This wall separates an open, muddy motor bay from the dry electrics room behind it. It goes in after the electrics and comes out for service. Positions are from the hull's centre line and the lower screw line.

- Two cross rails, each 40 mm high, carry it. Their M5 threads lie 120 mm either side, on lines 0 and 208 mm up. Welding scatters them by up to half a millimetre.
- The hull is 320 mm wide inside; sealant closes the edges.
- A bought cable entry, 58 x 147 mm, sits on the bay side, centred 114 mm up. Its M5 screws are 32 mm apart across and 130 mm apart in height.
- Fifteen leads pass through it within 34 x 106 mm.
- The entry is fitted last, when nobody can reach behind the wall.
- 200 a year.

A flat sheet is enough, because the rails stiffen its top and bottom. It is laser cut from 2 mm aluminium 5052 and painted, 318 x 232 mm. That leaves a 1 mm gap on each side for sealant, and a 12 mm lap beyond each screw line.

The four fixing holes are 6.6 mm for M5 screws, so each thread may lie 0.8 mm off and still be found.

The cable opening is 36 x 112 mm, just larger than the field of leads, and leaves a wide face all round for the entry's gasket. Four 6.4 mm holes around it take M5 clinch nuts on the dry side. The entry can then be screwed on from the bay with the room already closed behind.

The model, in build123d:

```python
"""Splash wall. Shuts the dry room off from the open motor bay.

The origin is the middle of the sheet's dry face, 104 mm above the lower screw line; Y is up, and Z points into the bay.
"""

from build123d import *

SHEET = 2
RAIL = (20, 40, 2, 3)  # square tube: width, height, wall, corner radius
RAIL_W = RAIL[0]
RAIL_H = RAIL[1]
CLEAR = {3: 3.4, 4: 4.5, 5: 5.5, 6: 6.6, 8: 9, 10: 11, 20: 20.5}
CLINCH = {3: (4.2, 6.3, 1.5), 4: (5.4, 7.9, 2), 5: (6.4, 8.7, 2)}  # hole, body, height
DECK_TOP = 450
RIM = 28
DECK_Z = DECK_TOP - RIM
HULL_W = 360
HULL_Z = 164
BAY_W = HULL_W - 2 * RAIL_W
SILL_Z = HULL_Z + RAIL_H
LINTEL_Z = DECK_Z - RAIL_H
POST_L = LINTEL_Z - SILL_Z
BAY_Z = (LINTEL_Z + SILL_Z) / 2
SEAL_T = 3
SEAL_GAP = 7
ROOM_DROP = SEAL_GAP + SEAL_T
PARTITION_Z, WALL_SPAN = BAY_Z - ROOM_DROP / 2, POST_L + RAIL_H - ROOM_DROP
PARTITION = (BAY_W - 2, WALL_SPAN + 24, 4)
WALL_BOLTS = 240
DRIVE_Z = 235
INPUT_RISE = 63
MOTOR_Z = DRIVE_Z + INPUT_RISE
ENTRY_Z = MOTOR_Z
ENTRY_HOLE = (36, 112)
ENTRY_BOLTS = (32, 130)

with BuildPart() as wall:
    with BuildSketch():
        RectangleRounded(*PARTITION)
        with GridLocations(WALL_BOLTS, WALL_SPAN, 2, 2):  # oversize, for the welded rails' scatter
            Circle(CLEAR[6] / 2, mode=Mode.SUBTRACT)
        with Locations((0, ENTRY_Z - PARTITION_Z)):
            RectangleRounded(*ENTRY_HOLE, 2, mode=Mode.SUBTRACT)
            with GridLocations(*ENTRY_BOLTS, 2, 2):
                Circle(CLINCH[5][0] / 2, mode=Mode.SUBTRACT)
    extrude(amount=SHEET)

result = wall.part
```
